A hollow-shaft gearmotor drives the cross shaft that lifts a beam on two belts. Design the part that holds this motor to the portal's top tube.

Take the shaft axis as datum. The tube's flat back face is 75 mm in front of it; the tube reaches from 70 mm below the axis to 50 mm above, with 9 mm corner radii. The motor flange is 80 mm square, with a 50 mm spigot 3 mm high and four M6 holes on a 66 mm square. Its 34 mm output turns and stands 12 mm out of the flange. A belt pulley begins 22 mm from the flange face.

The shaft's nearest bearing is on the far side of the pulley, so the motor holds up the shaft's end and your part takes a share of the belt's downward pull. That pull is up to 3,600 N: both strands are tensioned to the belt's peak load of 1,200 N, and the load itself hangs on the shaft as well. Your part also takes the reaction torque, 76 N m at peak, and the motor's 5.2 kg. Indoor use, 10 a year.

The part has to resist torque and belt pull and leave the pulley free, so a single flat plate on edge is enough: 12 mm S235, laser-cut, welded to the tube and painted with the frame. It ends 10 mm short of the pulley.

The plate is 100 mm wide. Its top is level with the tube's, so the corner radius leaves 91 mm of flat edge to weld. There, 76 N m gives 76,000 / (12 x 91² / 6) = 4.6 MPa. If the plate took the belt's whole pull, 75 mm from the weld, that would add 3,600 x 75 / (12 x 91² / 6) = 16.3 MPa, 20.9 MPa in all. The pulley's middle is 34 mm from the plate's, so the pull would also twist the plate with 122 N m at most, about 31 MPa of shear. S235 yields at 235 MPa. Strength therefore does not set the thickness. The threads do: the four M6 screws come through the 8 mm motor flange and find 12 mm of thread, two diameters, with no nuts on the pulley side.

The 50.5 mm bore takes the spigot with a little play, because the shaft already fixes where the motor sits. It also clears the turning output. The free end reaches 46 mm past the axis, 6 mm beyond the motor flange, with 8 mm corner radii.

The part in CadQuery (millimetres):

```python
"""Lift motor bracket. The shaft's axis is z, and the motor's flange lies on z = 0; x points up and y toward the tube."""

import cadquery as cq

COLUMN_W = (210, 330)
PLATE = 12
SHAFT_W = 135
LARGE_MOTOR = dict(pilot=50, holes=33, m=6)

BRACKET_REACH = COLUMN_W[0] - SHAFT_W

bracket = (
    cq.Workplane("XY", origin=(0, -46, 0))
    .box(100, BRACKET_REACH + 46, PLATE, centered=(True, False, False))
    .edges("|Z and <Y")
    .fillet(8)
    .faces(">Z")
    .workplane(origin=(0, 0, 0))
    .hole(LARGE_MOTOR["pilot"] + 0.5)
    .rarray(2 * LARGE_MOTOR["holes"], 2 * LARGE_MOTOR["holes"], 2, 2)
    .hole(LARGE_MOTOR["m"])
)

result = bracket
```
